- In a 63 A breaker, a short circuit must throw a striker pin forward. This part is what the coil's magnetism pulls.
- It slides in a plastic tube, 16.1 deep from the mouth to its closed floor; the bore is 6.15 at the floor and 6.43 at the mouth.
- A fixed steel core fills the 5 mm next to the mouth. The steel yoke's rear leg surrounds the tube from 0.9 to 2.1 in front of the closed floor.
- The striker is a brass pin of 2 mm, knurled to 2.1 over its last 4 mm. It must sit firmly and on centre.
- Travel is 2.2 from the floor. Then the striker's collar lands in the core, and 0.1 of gap must remain.
- The return spring presses with 1.2 N at rest. The coil pulls in at 380 to 500 A.
- 36,000 a year.

It has to conduct magnetic flux, slide easily and hold a pin. A plain cylinder of low-carbon steel does all three.

The diameter is 6 mm, which leaves 0.15 mm of play where the tube is narrowest. Length is what the tube has left: 16.1 less the core's 5, the travel of 2.2 and the last gap of 0.1 make 8.8 mm. Using all of it puts the most steel in the magnet's path.

A 2 mm hole runs right through. The striker's knurl is 0.1 mm larger and grips in it by pressing. Both outer rims are chamfered by 0.3 mm, so the piece enters the tube without scraping and can go in either way round.

At this volume it is extruded from both ends and pierced, with hardly any waste, instead of turned and drilled. Nickel plating keeps it from rusting in the tube.

CAD program (CadQuery, mm):

```python
"""Armature. Its front face, toward the core, lies on z = 0; the end that rests on the tube's floor is at z = -8.8."""

import cadquery as cq

EDGE_BREAK = 0.3
TRIP_STROKE = 2.2
TUBE_L = 17
TUBE_FLOOR = 0.9
ARMATURE_D = 6
TRIP_CORE = (6.2, 5)
RESIDUAL_GAP = 0.1
STRIKER_D = 2

ARMATURE_L = TUBE_L - TUBE_FLOOR - TRIP_CORE[1] - TRIP_STROKE - RESIDUAL_GAP

result = (
    cq.Workplane("XY")
    .circle(ARMATURE_D / 2)
    .extrude(-ARMATURE_L)
    .edges("%CIRCLE")
    .chamfer(EDGE_BREAK)
    .faces(">Z")
    .workplane(origin=(0, 0, 0))
    .hole(STRIKER_D)
)
```
